Residents open our parcel locker by hand, and each door needs something to pull on. The door is 1 mm steel sheet. Beside its free edge, 90 mm of plain skin are available before a stiffener begins. Nothing should stand out more than 5 mm in front, since the robot passes close to walls. A fixed rail lies 26 mm behind the door's outer face when it is shut. A clamp of 1.5 mm steel shuts the pull's back and presses on the inside of the skin; two M3 screws, 67 mm apart, draw it to the pull from behind. Opening takes 20 N; expect 150 N from someone who tugs at a locked door, perhaps with one finger. The edges must be kind to hands, and it must not come off from outside. We fit two to a robot, 120 a year.

With so little room in front, the grip has to be a pocket. I mill it from 6061-T6: a plate 52 × 84 mm stands 2 mm proud and covers the door's cut-out, and a body 46 × 76 mm reaches 14 mm behind the face, well short of the rail.

The window is 29 × 58 mm. Behind it the pocket widens to 42 mm, so a finger hooks under a lip 6.5 mm deep on either side. The lip is 3 mm thick. With 150 N on its edge from one finger, 18 mm wide, it bends with 975 N mm over 27 mm³, or 36 MPa. A sharp edge would cut into that finger, so the window has a 0.8 mm chamfer like the plate's outer edge: all round in front, and along both lips behind. The rear ones stop 4 mm short of the pocket's ends, and are smoothed into the corners by hand. The lip keeps its full 3 mm at the root, where it bends most.

The pocket and the lips' rear chamfers are milled from the back, where a cutter reaches the pocket's full width, and the window and chamfered face from the front. Inside corners of 3.5 mm suit a 6 mm cutter. Above and below the pocket, 9 mm of solid metal take M3 threads from the back, out of a thief's reach.

CAD program (build123d, mm):

```python
"""Pull. Hollow behind its window, so that a finger hooks under the lip."""

from build123d import *

PITCH = {3: 0.5, 4: 0.7, 5: 0.8, 6: 1.0, 8: 1.25}
CORE = {3: 2.5, 4: 3.3, 5: 4.2, 6: 5.0, 8: 6.8}
SIGNS = (1, -1)
PULL_FACE = (52, 84, 2)
PULL_WINDOW = (29, 58)
PULL_EDGE = 0.8
PULL_BODY, PULL_HOLLOW, PULL_SCREW, PULL_THREAD = (46, 76, 14), (42, 58, 13), 33.5, 8
UP = (0, 0, 1)
CUT = Mode.SUBTRACT
ON_FACE = (Align.CENTER, Align.CENTER, Align.MIN)


def facing(at, way):
    """A place whose z axis points the given way."""
    return Location(Plane(at, z_dir=way))


def rod(points, way, d, length, mode=Mode.ADD):
    with Locations(*(facing(p, way) for p in points)):
        Cylinder(d / 2, length, align=ON_FACE, mode=mode)


def bore(points, way, d, depth):
    rod(points, way, d, depth, CUT)


def tapped(points, way, d, depth):
    """Blind threads, drilled two pitches deeper than they are tapped."""
    bore(points, way, d, depth)
    bore(points, way, CORE[d], depth + 2 * PITCH[d])


def pad(size, r, plane=Plane.XY, at=((0, 0),)):
    """Rectangles with round corners; full slots where r is half the width."""
    with BuildSketch(plane) as sketch:
        with Locations(*at):
            if 2 * r < min(size[:2]):
                RectangleRounded(*size[:2], r)
            else:
                SlotOverall(max(size[:2]), min(size[:2]), rotation=90 * (size[1] > size[0]))
    return sketch.sketch


with BuildPart() as part:
    extrude(pad(PULL_FACE, 3), PULL_FACE[2])
    extrude(pad(PULL_BODY, 3), -PULL_BODY[2])
    extrude(pad(PULL_HOLLOW, 3.5, Plane.XY.offset(-PULL_BODY[2])), PULL_HOLLOW[2], mode=CUT)
    extrude(pad(PULL_WINDOW, 3.5), PULL_BODY[2], both=True, mode=CUT)
    chamfer(part.faces().sort_by(Axis.Z)[-1].edges(), PULL_EDGE)  # round the plate and round the window
    with Locations(*((s * PULL_WINDOW[0] / 2, 0, PULL_HOLLOW[2] - PULL_BODY[2]) for s in SIGNS)):  # the lips' rear edges; their corners are smoothed by hand
        Box(PULL_EDGE * 2 ** 0.5, PULL_WINDOW[1] - 8, PULL_EDGE * 2 ** 0.5, rotation=(0, 45, 0), mode=CUT)
    tapped([(0, s * PULL_SCREW, -PULL_BODY[2]) for s in SIGNS], UP, 3, PULL_THREAD)

result = part.part
```
